The idler pulley at the front of each track needs a fixed axle that can be shifted to tension the belt. The hull is closed by then, so the axle has to be clamped and released from outboard.

From the side plate's outer face: the plate is 8 mm thick with a slot 16.2 mm high. Behind it slides a carrier with an M10 thread in line with the axle. Two 6004 bearings (20 mm bore, inner ring 27 mm outside) and the sleeve between them fill 49 to 99 mm outboard. The pulley's inner edge is at 11 mm, and it is hollow up to the bearings.

Belt pull is up to 940 N along the slot, centred at 77 mm. Expect water and dust. 100 a year, please.

One long M10 screw can do every clamping job if the axle is hollow. It enters from outboard through an 11 mm bore and pulls bearings, axle and side plate against the carrier.

The belt tries to tip the axle with 940 N × 77 mm = 72 N m. A 42 mm shoulder on the plate resists that with about 4 kN of clamping force, which an M10 screw gives easily. The shoulder is 10 mm thick and stays 1 mm clear of the pulley's edge.

Beyond it the axle is 25 mm across, then 19.98 mm for the bearings. Stress is about 43 MPa where the 25 mm part leaves the shoulder and 37 MPa at the bearing step, low for turned 7075.

A 16 mm pilot, 7 mm long, guides the axle in the slot without reaching the carrier. The seat ends 0.5 mm short, so the screw's washer clamps the rings.

The model, in FreeCAD:

```python
"""Idler axle."""

import FreeCAD as App
import Part
from FreeCAD import Vector

CLEAR = {3: 3.4, 4: 4.5, 5: 5.5, 6: 6.6, 8: 9.0, 10: 11.0}  # ISO 273, medium
TRACK_Y = 335
PULLEY_W = 132
PULLEY_Y = TRACK_Y - PULLEY_W / 2
IDLER_HUB = (38, 88)
HULL_Y = 258
SIDE_T = 8


def half_section(outside, inside=None, start=0, edge=0.5):
    """Corners (r, z) of a round piece from its steps (diameter, up to z), outside and inside; every edge that stands out is chamfered."""
    def steps(rows):
        return [p for (d, z), z0 in zip(rows, [start, *(z for _, z in rows)]) for p in (Vector(d / 2, 0, z0), Vector(d / 2, 0, z))]
    corners, out = steps(outside) + steps(inside or [(0, outside[-1][1])])[::-1], []
    for a, b, c in zip(corners[-1:] + corners, corners, corners[1:] + corners[:1]):
        size = min(edge, 0.3 * (b - a).Length, 0.3 * (c - b).Length)
        if b.x and size and (b - a).cross(c - b).y < 0:
            out += [b + (a - b).normalize() * size, b + (c - b).normalize() * size]
        else:
            out.append(b)
    return out


def turn(section):
    face = Part.Face(Part.makePolygon(section + section[:1]))
    return face.revolve(Vector(0, 0, 0), Vector(0, 0, 1), 360)


IDLER_SEAT = [PULLEY_Y - HULL_Y + z for z in IDLER_HUB]
IDLER_AXLE = half_section([(16, 0), (42, 10), (25, IDLER_SEAT[0]), (19.98, IDLER_SEAT[1] - 0.5)], start=1 - SIDE_T, edge=0.8)


def make_idler_axle():
    """One screw from outboard clamps the bearings, the axle and the side plate to the carrier."""
    axle = turn(IDLER_AXLE)
    bore = Part.makeCylinder(CLEAR[10] / 2, IDLER_SEAT[1] + SIDE_T, Vector(0, 0, -SIDE_T))
    return axle.cut(bore)


result = make_idler_axle()
Part.show(result)
```
